- Carries a drone's flight controller on soft mounts, so that rotor vibration doesn't reach its sensors.
- Datum: the tray's centre; x across, y along.
- Controller: 44 × 94 × 20 mm, 95 g, with M3 threads in its underside at x = ±15, y = ±38.
- Mounts: four hollow silicone balls at x = ±33, y = ±32. Each is 16 mm across and gives 0.4 N/mm. Its neck buttons into a 7 mm hole in a 2 mm sheet.
- The rotors turn at 33 Hz in hover. The controller on its mounts should swing at about half of that.
- Inside a cover, dry. 60 a year.

The mounts and the frequency fix the mass. Four balls give 1.6 N/mm, and half of 33 Hz needs about 0.15 kg on them. The controller weighs 95 g, so tray and screws may weigh some 50 g.

A 2 mm sheet of 5052 aluminium, 84 × 100 mm, comes close to that at about 38 g, and 2 mm is also what the balls' necks grip. The whole then swings at 17 Hz.

Everything is flat, so the laser cuts it in one go, with no bends. The four 7 mm holes keep 5.5 mm of metal to the long edges. Four 3.4 mm holes take the controller's screws from below. A slot of 50 × 24 mm between them takes out 6 g. The corners are rounded to 6 mm.

The model, in FreeCAD:

```python
"""Avionics tray."""

import FreeCAD as App
import Part
from FreeCAD import Vector

CLEAR = {3: 3.4, 4: 4.5, 5: 5.5, 6: 6.6, 8: 9, 10: 10.5}
BUFFER_AT = [(x, y) for x in (-33, 33) for y in (118, 182)]
BUFFER_NECK = 7
TRAY_SIZE, TRAY_T, TRAY_Y = (84, 100), 2, 150


def both(half):
    return -half, half


def punch(points, d):
    return [Part.makeCylinder(d / 2, TRAY_T + 2, Vector(x, y, -1)) for x, y in points]


def slot_overall(length, width):
    r = width / 2
    c = length / 2 - r
    edges = [
        Part.Arc(Vector(r, c, -1), Vector(0, c + r, -1), Vector(-r, c, -1)).toShape(),
        Part.LineSegment(Vector(-r, c, -1), Vector(-r, -c, -1)).toShape(),
        Part.Arc(Vector(-r, -c, -1), Vector(0, -c - r, -1), Vector(r, -c, -1)).toShape(),
        Part.LineSegment(Vector(r, -c, -1), Vector(r, c, -1)).toShape(),
    ]
    return Part.Face(Part.Wire(edges)).extrude(Vector(0, 0, TRAY_T + 2))


PILOT_SCREWS = [(x, y) for x in both(15) for y in both(38)]

width, length = TRAY_SIZE
tray = Part.makeBox(width, length, TRAY_T, Vector(-width / 2, -length / 2, 0))
tray = tray.makeFillet(6, [e for e in tray.Edges if e.BoundBox.ZLength > TRAY_T / 2])

cutters = punch([(x, y - TRAY_Y) for x, y in BUFFER_AT], BUFFER_NECK)
cutters += punch(PILOT_SCREWS, CLEAR[3])
cutters.append(slot_overall(50, 24))
tray = tray.cut(cutters)

result = tray
Part.show(result)
```
